- Joins two piston rods and drives both jaws of a gripper apart or together by equal amounts.
- Datum: middle of its underside, jaws closed; x along the jaw travel, z up. It rises 4 mm to open.
- Rods at x ±21, their ends at z 1.2, with flats 4.1 apart lying along x. M2.5 screws from above, heads 2.5 high.
- Rollers 4.96 × 6.2 mm at z 9, moving from x ±6.1 to ±10.1.
- Fixed guide post, 3.01 mm, on the z axis up to z 14.5.
- Room: 7 mm between the jaw cheeks, 56 long. Jaw undersides at z 10.8; above the rollers, a 45° roof along x + z = 23.1.
- Load closing: 286 N at 5 bar, 400 N at 7 bar, at worst all on one roller. Opening, each rod pushes up with 220 N at 7 bar.
- Greased. 200 a year.

Lift and travel are both 4 mm, so the slots stand at 45°, running outward and down. At 5 bar each roller presses with 143 × √2 = 202 N on a narrow line. That calls for hard flanks, so I mill O1 tool steel soft, harden it to 58 HRC and grind slots, sides and post bore.

A thickness of 6.4 mm leaves 0.3 mm to each cheek and 1.7 mm of steel beside the 3.03 mm bore. The tongue tapers at 45° from 30 to 15 mm, parallel to the roof and 0.4 mm from it.

The arms are 3.5 mm high. With screw heads on them and the yoke raised, 0.8 mm remains under the jaws. Keyways 4.2 mm wide hold the rods' flats and are open at the ends, so each rod finds its own place along x. Where a keyway thins the arm to 2.3 mm, it bends with about 120 MPa (220 N × 3 mm / 5.6 mm³).

The part in CadQuery (millimetres):

```python
"""Yoke. Joins the pistons and runs on the guide post; its slots drive the jaws. Origin: middle of the underside."""

from math import radians, sin, tan
import cadquery as cq

LEAD = 0.3  # lead-in of holes and shafts
CLEAR = {2.5: 2.9, 3: 3.4, 4: 4.5, 5: 5.5}  # ISO 273 medium holes
STROKE = 4  # of each jaw
CAM_ANGLE = 45  # slots to the piston axis
LIFT = round(STROKE / tan(radians(CAM_ANGLE)), 2)
BORE_X = 21
STEM_M = 2.5
TENON_AF = 4.1
JAW_GAP = 0.2
PIN_X = 6
PIN_Z = 44.5
YOKE_L, YOKE_T, YOKE_Z, ARM_H = 50, 6.4, 35.5, 3.5
TONGUE_L, TONGUE_TIP, TONGUE_H, TONGUE_ROOT_R, YOKE_R = 30, 15, 15, 3.2, 1
CAM_W, CAM_OVER = 5, 0.3
POST_D = 3
POST_OVER, POST_PLAY = 0.01, 0.02  # m6 is 0.002 to 0.008 over size
POST_BORE = POST_D + POST_OVER + POST_PLAY
KEYWAY_W, KEYWAY_DEPTH, KEYWAY_X = TENON_AF + 0.1, 1.2, BORE_X - 3  # each rod finds its own place along its keyway
CAM_X, CAM_Z = JAW_GAP / 2 + PIN_X + STROKE / 2, PIN_Z - LIFT / 2 - YOKE_Z  # middle of a slot
CAM_RUN = STROKE / sin(radians(CAM_ANGLE)) + 2 * CAM_OVER
SHOULDER_H = TONGUE_H - (TONGUE_L - TONGUE_TIP) / 2 / tan(radians(CAM_ANGLE))
YOKE_HALF = [  # x, z, radius
    (TONGUE_TIP / 2, TONGUE_H, YOKE_R), (TONGUE_L / 2, SHOULDER_H, YOKE_R), (TONGUE_L / 2, ARM_H, TONGUE_ROOT_R),
    (YOKE_L / 2, ARM_H, YOKE_R), (YOKE_L / 2, 0, YOKE_R)]
YOKE_OUTLINE = YOKE_HALF + [(-x, z, radius) for x, z, radius in reversed(YOKE_HALF)]
SIDES = (-1, 1)


def milled_slot(x, run, width, depth):
    """A cutter for a round-ended slot with a lead-in, along the x axis in the underside."""
    mouth = cq.Workplane("XY", origin=(x, 0, 0))
    slot = mouth.slot2D(run + width, width).extrude(depth)
    lead = mouth.slot2D(run + width + 2 * LEAD, width + 2 * LEAD).extrude(LEAD, taper=45)
    return slot.union(lead)


yoke = (
    cq.Workplane("XZ")
    .polyline([(x, z) for x, z, radius in YOKE_OUTLINE])
    .close()
    .extrude(YOKE_T / 2, both=True)
)
for x, z, radius in YOKE_OUTLINE:
    yoke = yoke.edges(cq.selectors.NearestToPointSelector((x, 0, z))).fillet(radius)

for s in SIDES:
    yoke = yoke.cut(
        cq.Workplane("XZ")
        .center(s * CAM_X, CAM_Z)
        .slot2D(CAM_RUN + CAM_W, CAM_W, 90 + s * CAM_ANGLE)
        .extrude(YOKE_T / 2, both=True)
    )
yoke = yoke.faces("|Y").edges().chamfer(LEAD)

yoke = yoke.cut(cq.Workplane("XY").circle(POST_BORE / 2).extrude(TONGUE_H))
yoke = yoke.cut(cq.Workplane("XY").circle(POST_BORE / 2 + LEAD).extrude(LEAD, taper=45))

# Keyways for the flats of the piston rods, open toward the ends
run = YOKE_L / 2 - KEYWAY_X
for s in SIDES:
    yoke = yoke.cut(milled_slot(s * (KEYWAY_X + run / 2), run, KEYWAY_W, KEYWAY_DEPTH))

yoke = yoke.cut(
    cq.Workplane("XY")
    .pushPoints([(s * BORE_X, 0) for s in SIDES])
    .circle(CLEAR[STEM_M] / 2)
    .extrude(TONGUE_H)
)

result = yoke
```
